Design the cushion of an exercise bike's saddle, 3,000 a year. Heights and lengths are from the middle of the slide beneath it.

- It is carried by a steel pan 4.76 mm thick, with its underside at 42 mm height. The pan reaches from 126 mm behind to 158 mm ahead and is 224 mm wide at the seat and 56 mm at the neck. From 85 mm ahead its nose rises at 15°.
- Three stud heads, 14 mm across and 2 mm high, stand on the pan: 82 mm behind at 38 mm either side, and 45 mm ahead on the centre line.
- Riders of up to 140 kg sit on it for an hour at a time, pedalling, so their thighs must pass the nose freely.
- The pan's edge must not be felt or seen from the side.
- A hand lever below the nose swings up to 45 mm height, about 180 mm ahead.
- Sweat must wipe off, and there should be no seams to split.

Wiping clean without seams points to self-skinning foam: it forms its own closed skin in the mould and bonds to the pan as it is poured, so there is no cover to sew or staple.

The cushion is 320 mm long and about 289 mm wide at the seat, which puts at least 20 mm of foam outside the pan's wings where they are widest. Towards the pan's rear corners this thins to about 9 mm. Ahead of the seat it narrows quickly, to about 75 mm half way along the nose, to leave room for the thighs.

About 35 mm of foam lies over the pan at the middle. The top rises gently, from 82 mm there to about 95 mm near the nose, which keeps the rider from sliding forward. Its edge is rounded to 22 mm where the legs rub.

The sides hang below the pan, to about 21 mm height at the seat, and hide its edge. Under the nose the foam follows the pan's 15° rise, so the lever can swing. The lower hem is rounded to 4 mm.

CAD program (FreeCAD, mm):

```python
"""Saddle."""

import FreeCAD as App
import Part
from FreeCAD import Vector
from math import cos, radians, sin, tan


def polar(point, length, angle):
    return point[0] + length * cos(radians(angle)), point[1] + length * sin(radians(angle))


O = (0, 0)
GA11 = 3.04
PLATE = 4.76
CARRIER_H = 39
STUDS = [(-82, 38), (-82, -38), (45, 0)]
PAN_T, PAN_Z, PAN_KNEE, PAN_RISE, PAN_R = PLATE, CARRIER_H + GA11, 85, 15, 10
PAN = [(-126, 55), (-85, 108), (-20, 112), (35, 48), (70, 28), (95, 28), (158, 14)]  # half outline
SADDLE, SADDLE_RADII = [(-142, 50), (-55, 215), (62, 50), (178, 24)], (190, 78, 100, 27)  # half outline
SADDLE_TOP, SADDLE_EDGE, SADDLE_HEM = [(-150, 78), (20, 82), (190, 99)], 22, 4
SADDLE_UNDER = [(-150, 32), (-65, 21), (20, 28), (PAN_KNEE, PAN_Z)]
PAN_NECK = PAN_KNEE + 5


def both_ways(half):
    """A half outline and its mirror image about X."""
    return [(x, -y) for x, y in half] + list(reversed(half))


def prism(half, height):
    """A half outline and its mirror image, extruded up."""
    points = [Vector(x, y, 0) for x, y in both_ways(half)]
    return Part.Face(Part.makePolygon(points + points[:1])).extrude(Vector(0, 0, height))


def side_points(points):
    """Points of a side view, in the XZ plane."""
    return [Vector(x, 0, z) for x, z in points]


def side_lines(*points):
    return Part.makePolygon(side_points(points)).Edges


def side_arc(*points):
    return Part.Arc(*side_points(points)).toShape()


def across(edges):
    """A closed side view, extruded across the saddle."""
    face = Part.Face(Part.Wire(edges))
    return face.translated(Vector(0, -200, 0)).extrude(Vector(0, 400, 0))


def upright_edges(shape):
    return [e for e in shape.Edges if abs(e.tangentAt(e.FirstParameter).z) > 0.999]


def underside(shape):
    """The faces that look down."""
    faces = []
    for face in shape.Faces:
        u0, u1, v0, v1 = face.ParameterRange
        if face.normalAt((u0 + u1) / 2, (v0 + v1) / 2).z < -0.5:
            faces.append(face)
    return faces


def pan_plan(height):
    """The pan's outline, extruded up from the middle of the slide."""
    plan = prism(PAN, height)
    return plan.makeFillet(10, upright_edges(plan))


def pan_sheet():
    """The pan's plate, bent up at the knee."""
    knee = (PAN_KNEE, PAN_Z)
    cut = (PAN_R + PAN_T) * tan(radians(PAN_RISE) / 2)
    bend_start, bend_end = (PAN_KNEE - cut, PAN_Z), polar(knee, cut, PAN_RISE)
    bend_centre = (bend_start[0], PAN_Z + PAN_T + PAN_R)
    bend_middle = PAN_RISE / 2 - 90
    tip = polar(knee, 110, PAN_RISE)
    top_start = (bend_start[0], PAN_Z + PAN_T)
    top_end = polar(bend_end, PAN_T, PAN_RISE + 90)
    sheet = across(
        [side_arc(bend_start, polar(bend_centre, PAN_R + PAN_T, bend_middle), bend_end)]
        + side_lines(bend_end, tip, polar(tip, PAN_T, PAN_RISE + 90), top_end)
        + [side_arc(top_end, polar(bend_centre, PAN_R, bend_middle), top_start)]
        + side_lines(top_start, (-150, PAN_Z + PAN_T), (-150, PAN_Z), bend_start)
    )
    return sheet.common(pan_plan(100))


def saddle_under():
    """What lies below the saddle's edge."""
    far = polar(SADDLE_UNDER[-1], 160, PAN_RISE)
    start_tangent, end_tangent = side_points([(1, -0.15), polar(O, 1, PAN_RISE)])
    curve = Part.BSplineCurve()
    curve.interpolate(
        Points=side_points(SADDLE_UNDER), InitialTangent=start_tangent, FinalTangent=end_tangent
    )
    lines = side_lines(
        SADDLE_UNDER[-1],
        far,
        (far[0], -20),
        (-200, -20),
        (-200, SADDLE_UNDER[0][1]),
        SADDLE_UNDER[0],
    )
    face = Part.Face(Part.Wire([curve.toShape()] + lines))
    return face.extrude(Vector(0, 200, 0)).fuse(face.extrude(Vector(0, -200, 0)))


def saddle_recess():
    """Room for the pan and all that lies below it behind the neck."""
    sheet = pan_sheet()
    nose = max(underside(sheet), key=lambda f: f.CenterOfMass.x)

    # the nose's edge is square to the plate
    rise = radians(PAN_RISE)
    through = Vector(-sin(rise), 0, cos(rise)) * PAN_T
    start = Vector(0, 0, PAN_T / 2 / cos(rise)) - through * 0.5
    nose = nose.translated(start).extrude(through)

    behind_neck = Part.makeBox(300, 400, 400, Vector(PAN_NECK - 300, -200, -200))
    room = pan_plan(PAN_Z + PAN_T).fuse(sheet).common(behind_neck)
    return room.fuse(nose).removeSplitter()


def make_saddle():  # self-skinning foam, without a sewn cover
    side_view = across(
        [side_arc(*SADDLE_TOP)]
        + side_lines(SADDLE_TOP[-1], (SADDLE_TOP[-1][0], 0), (SADDLE_TOP[0][0], 0), SADDLE_TOP[0])
    )
    saddle = prism(SADDLE, 120)
    for (x, _), radius in zip(SADDLE, SADDLE_RADII):
        corners = [e for e in upright_edges(saddle) if abs(e.CenterOfMass.x - x) < 0.1]
        saddle = saddle.makeFillet(radius, corners)
    saddle = saddle.common(side_view)
    top = max(saddle.Faces, key=lambda f: f.CenterOfMass.z)
    saddle = saddle.makeFillet(SADDLE_EDGE, top.Edges)

    # the hem runs round the underside, but not across it at the knee
    saddle = saddle.cut(saddle_under()).removeSplitter()
    edges = [e for f in underside(saddle) for e in f.Edges]
    hem = [e for e in edges if sum(e.isSame(other) for other in edges) == 1]
    saddle = saddle.makeFillet(SADDLE_HEM, hem)

    stud_pockets = [
        Part.makeCylinder(14 / 2, 3, Vector(x, y, PAN_Z + PAN_T + 2 - 3)) for x, y in STUDS
    ]
    return saddle.cut(saddle_recess()).cut(stud_pockets).removeSplitter()


result = make_saddle()
Part.show(result)
```
